- Holds four insulators, one above the other, on the back wall of a busbar chamber. Three per chamber, 3,000 a year.
- Datum: the rail's middle, on the wall. Four M8 weld studs, 16 long with flanges of 9, stand at ±34 across and ±133 along. Nuts with 16 mm washers go on from the front.
- The insulators stand on the centre line at ±37.5 and ±112.5, on seats 15 off the wall. Their feet are 40 round, and each takes an M8 screw from behind: head 5.3 high, spring washer 2.
- In a short circuit an insulator is pushed along the rail with about 2.8 kN, and tips on its seat with about 160 N·m.
- The wall gives no access from behind.

The insulators' screws come from behind and the studs' nuts from the front, so the section is a hat: a raised crown for the insulators, and brims for the nuts.

The crown has to resist the tipping. Local bending stress falls with thickness squared, so I make it 7 thick and leave the walls at 3.5. Folded sheet can't do that; an extrusion can, and 3,000 pieces a year use nearly 900 m of it. Of the 15 mm height, 8 remain under the crown, enough for 7.3 of head and washer.

The crown is 46 wide under the 40 mm feet. The brims bring the rail to 92, and it is 290 long to reach past the studs. Stud holes are 10, to clear the flanges.

In 6061-T6 I estimate 186 MPa in the crown. Peaks at the holes may pass the yield of 240, so this needs a test.

The model, in CadQuery:

```python
"""Support rail."""

import cadquery as cq

RAIL_LENGTH, RAIL_WIDTH, RAIL_CROWN, RAIL_HIGH = 290, 92, 46, 15
RAIL_WALL, RAIL_TOP = 3.5, 7
RAIL_CORNER = 1
RAIL_STUDS = (68, 266)
RAIL_STUD_HOLE = 10  # clears the stud's flange
INSERT_THREAD = 8
BAR_PITCH = 75
POLES = (1.5, 0.5, -0.5, -1.5)  # L1, L2, L3 and N, in pitches above the middle
CLEARANCE = {6: 6.6, 8: 9, 10: 11, 12: 13}  # ISO 273
RAIL_SIDE = [(RAIL_CROWN / 2 - RAIL_WALL, RAIL_HIGH - RAIL_TOP), (RAIL_CROWN / 2 - RAIL_WALL, 0), (RAIL_WIDTH / 2, 0),
             (RAIL_WIDTH / 2, RAIL_WALL), (RAIL_CROWN / 2, RAIL_WALL), (RAIL_CROWN / 2, RAIL_HIGH)]
RAIL_SECTION = [*RAIL_SIDE, *((-x, y) for x, y in RAIL_SIDE[::-1])]

rail = (
    cq.Workplane("XZ")
    .polyline(RAIL_SECTION)
    .close()
    .extrude(RAIL_LENGTH / 2, both=True)
    .edges("|Y")
    .fillet(RAIL_CORNER)
)
stud_holes = cq.Workplane("XY").rarray(*RAIL_STUDS, 2, 2).circle(RAIL_STUD_HOLE / 2).extrude(RAIL_HIGH)
bar_holes = (
    cq.Workplane("XY")
    .pushPoints([(0, pole * BAR_PITCH) for pole in POLES])
    .circle(CLEARANCE[INSERT_THREAD] / 2)
    .extrude(RAIL_HIGH)
)

result = rail.cut(stud_holes).cut(bar_holes)
```
